Needed: the hoop that carries the safety contact edge round the front of a driverless truck, 300 a year.

The edge is a bought rubber profile, 32 mm across, that is glued to the outside of a 22 mm round bar or tube and follows its bends. Its centre lies 5 mm further out than the tube's.

Datum: middle plane x 0, front datum y 0 counted backward, floor z 0. Two steel tabs hold the hoop, with outer faces at x ±349, from y 99 to 221 and z 54 to 109. A scanner's guard hangs over the front, down to z 94 and forward to y -53. The body's front face is at y 9, with corner radii of 66 mm at x ±336.

With its rubber the hoop may reach x ±390 and y -95, and no further back than y 260. Keep it 40 mm off the floor. People step on it: 500 N in the middle of the front.

The edge fixes the outside at 22 mm, and a tube saves weight over a bar. I bend it from S235 tube with a 2.5 mm wall, in one plane with two 90° bends, so an ordinary bender makes it in one setting.

The legs stand at x ±360, where the tube just touches the tabs for welding. The front runs at y -63, which leaves 61 mm to the body's face. With its rubber the hoop measures 762 mm across and reaches y -84. I set the axis at z 64: the rubber is then 48 mm above the floor and 14 mm under the guard.

The bends have an 85 mm centreline radius, nearly four diameters. The legs end at y 240, past the tabs.

For the step, take the front as simply supported at its corners: 250 N × 360 mm = 90 Nm. The section modulus is 673 mm³, so the stress is 134 MPa, below the 235 MPa yield.

CAD program (build123d, mm):

```python
"""Bumper. x and y are counted as in the brief; z 0 is the tube's axis, 64 mm above the floor."""

from build123d import *

BUMPER_D = 32
BUMPER_X = 365
BUMPER_Y = -68
BUMPER_END = 240
BUMPER_R = 90
BUMPER_TUBE = 22
BUMPER_WALL = 2.5
HOOP_INSET = (BUMPER_D - BUMPER_TUBE) / 2


def holes(d, *points):
    with Locations(*points):
        Circle(d / 2, mode=Mode.SUBTRACT)


def bumper_line(inset):
    x, y = BUMPER_X - inset, BUMPER_Y + inset
    with BuildLine(mode=Mode.PRIVATE) as path:
        FilletPolyline((-x, BUMPER_END), (-x, y), (x, y), (x, BUMPER_END), radius=BUMPER_R - inset)
    return path.line


path = bumper_line(HOOP_INSET)
with BuildPart() as hoop:
    with BuildSketch(Plane((HOOP_INSET - BUMPER_X, BUMPER_END, 0), z_dir=(0, -1, 0))):
        Circle(BUMPER_TUBE / 2)
        holes(BUMPER_TUBE - 2 * BUMPER_WALL, (0, 0))
    sweep(path=path)

result = hoop.part
```
